Job: the moving half of a pressure regulator's main valve. It closes on a plastic seat with the gas and opens when pushed from below.

Datum is the seat's upper edge, up positive.
- Seat: 3 mm thick, bore 1.6 mm.
- Pusher: a flat 6 mm nose, resting at −7.5 mm. It must rise 1.5 mm before it touches, then lift the part by 0.8 mm.
- Room above: 8 mm bore up to +14 mm, then a 4 mm guide bore, blind at +21.5 mm.
- Closing spring: 6.4 mm outside, 0.8 mm wire, 15.5 mm free, resting against the step at +14 mm. It should be 10.5 mm long when the valve is shut, giving 20 N.

Gas at up to 200 bar adds 40 N on the seat. The medium is carbon dioxide, possibly damp. The part is dropped in by hand together with its spring. 20,000 a year.

Sealing depends on the cone running true to its guide, so both are turned in one chucking, from 303 stainless steel, which also stands damp CO2.

A 90° cone meets the seat's edge at the datum. Below it a 1.2 mm pin passes through the seat and ends at −6 mm, which leaves the 1.5 mm of slack. At 60 N the pin carries 53 MPa. The gap round it passes 0.88 mm², and that also limits the flow if the valve sticks open.

The cone grows to a 6.5 mm collar whose back, at +3.5 mm, sets the spring to 10.5 mm. The 3.95 mm tail runs up through the spring to +20 mm. It stands 6 mm in its guide when shut and still has 0.7 mm to the floor at full lift. With the spring free, 1 mm is already in the guide, so the part can't tip during assembly.

The model, in FreeCAD:

```python
"""Poppet."""

import FreeCAD as App
import Part
from FreeCAD import Vector

EDGE = 0.3
SLIP = 0.05
GUIDE_D = 4
SEAT_BORE = 1.6
PIN_D, PIN_L, POPPET_D, POPPET_COLLAR, TAIL_D, TAIL_END = 1.2, 6, 6.5, 3.5, GUIDE_D - SLIP, 20  # the tail stands in its guide while the spring is still free

root, top = (PIN_D - SEAT_BORE) / 2, (POPPET_D - SEAT_BORE) / 2
profile = Part.makePolygon([
    Vector(0, 0, -PIN_L),
    Vector(PIN_D / 2, 0, -PIN_L),
    Vector(PIN_D / 2, 0, root),
    Vector(POPPET_D / 2, 0, top),  # the cone meets the seat's edge at z = 0
    Vector(POPPET_D / 2, 0, POPPET_COLLAR),
    Vector(TAIL_D / 2, 0, POPPET_COLLAR),
    Vector(TAIL_D / 2, 0, TAIL_END - EDGE),
    Vector(TAIL_D / 2 - EDGE, 0, TAIL_END),
    Vector(0, 0, TAIL_END),
    Vector(0, 0, -PIN_L),
])
poppet = Part.Face(profile).revolve(Vector(0, 0, 0), Vector(0, 0, 1), 360)

result = poppet
Part.show(result)
```
